Inside a pool robot's sealed drive, this piece holds the pump motor under the lid and takes its 12 W of heat to the lid, which is cooled by water at up to 30 °C. From the shaft's axis, the motor has a face 35.8 mm across with a 13 mm pilot and two M3 threads 25 mm apart; square to those, two lid bosses stand 48 mm apart for 2.9 mm screws. The pilot is 4.5 mm high and reaches through the piece into a ring under the lid, 13.2 mm in bore, which centres the shaft in its seals. Between piece and lid lies a soft pad, 3.5 mm thick when squeezed, that conducts 3 W/m K, and the lid is 3 mm of plastic with 0.2 W/m K; the motor's face must stay under 100 °C, other parts leave 28 mm from the axis along the motor screws and 40 mm along the bosses, and 50,000 are needed a year.

The plastic lid is what holds the heat back, so area decides the size. Through the motor's bare face, about 870 mm², the lid alone would need 12 × 0.003 / (0.2 × 0.00087) = 207 K. A plate of 48 × 76 mm nearly fills the room and leaves some 2,900 mm² for the pad. That needs 62 K in the lid and 5 K in the pad, which puts the motor's face near 97 °C. It is under the limit, but only just, and has to be tested.

Aluminium 5052 spreads the heat well at 2 mm thick. It is a flat blank with round holes, so one stroke of a stamping die makes outline and holes, and they stay in line.

The pilot's hole is 13.3 mm, a little wider than the lid's ring, so that the ring and not the plate centres the motor. The motor's screws get 3.4 mm holes and the lid's 3.2 mm. The corners have a radius of 8 mm.

CAD program (CadQuery, mm):

```python
"""Motor plate."""

import cadquery as cq

MOTOR_HOLES = 25
MOTOR_PILOT = 13
PLATE, PLATE_SCREW_Y = (48, 76, 2), 24  # it also spreads the motor's heat
SMALL = (2.9, 2.3, 3.2, 6.5)
PLATE_SCREW_AT = [(0, PLATE_SCREW_Y), (0, -PLATE_SCREW_Y)]
PLATE_CORNER, MOTOR_SCREW_HOLE = 8, 3.4
PLATE_HOLES = [(MOTOR_PILOT + 0.3, (0, 0)), *((MOTOR_SCREW_HOLE, (s * MOTOR_HOLES / 2, 0)) for s in (1, -1)), *((SMALL[2], at) for at in PLATE_SCREW_AT)]

plate = (
    cq.Workplane("XY")
    .box(*PLATE, centered=(True, True, False))
    .edges("|Z")
    .fillet(PLATE_CORNER)
)
for d, at in PLATE_HOLES:
    plate = plate.cut(cq.Workplane("XY").center(*at).circle(d / 2).extrude(PLATE[2]))

result = plate
```
